Two joints of a robot arm each have a motor whose Ø14 keyed shaft carries the cam of a strain-wave reducer, and this part keeps the cam from sliding off. The cam's hub is Ø24 and ends 0.5 mm beyond the shaft's end; its keyway reaches 9.3 mm from the axis, and the shaft has an M5 thread in its end for a cap screw with an 8.5 mm head. Measured from the hub's end, the floor of the reducer's cup, turning at another speed, begins at 3.9 mm in the tighter joint, with a Ø16 pocket in its middle that goes down to 9.5 mm. Allow for 200 N of axial thrust, in grease, at up to 5,000 rpm; 1,200 are needed a year.

A plain washer does this, turned from free-cutting bar and blackened.

The outside is Ø20. That covers the ring of hub face round the 14 mm bore and also closes the end of the keyway, so the key cannot creep out. The hub stands 0.5 mm proud of the shaft, so the washer bears on the hub and not on the shaft, and the screw really clamps.

Thickness is set by the room in front. At 3 mm, 0.9 mm remains to the turning cup. The screw's head, 5 mm high, then ends 8 mm from the hub and stays 1.5 mm clear of the pocket's floor. The hole is 5.5 mm for the M5, and the edges have 0.3 mm chamfers.

CAD program (FreeCAD, mm):

```python
"""Cam washer."""

import FreeCAD as App
import Part
from FreeCAD import Vector

CLEAR = {3: 3.4, 4: 4.5, 5: 5.5, 6: 6.6, 8: 9, 10: 11}

outside = 20 / 2
bore = CLEAR[5] / 2
high = 3
chamfer = 0.3

points = [
    Vector(outside - chamfer, 0, 0),
    Vector(outside, 0, chamfer),
    Vector(outside, 0, high - chamfer),
    Vector(outside - chamfer, 0, high),
    Vector(bore + chamfer, 0, high),
    Vector(bore, 0, high - chamfer),
    Vector(bore, 0, chamfer),
    Vector(bore + chamfer, 0, 0),
]
half_section = Part.Face(Part.makePolygon(points + points[:1]))

result = half_section.revolve(Vector(0, 0, 0), Vector(0, 0, 1), 360)
Part.show(result)
```
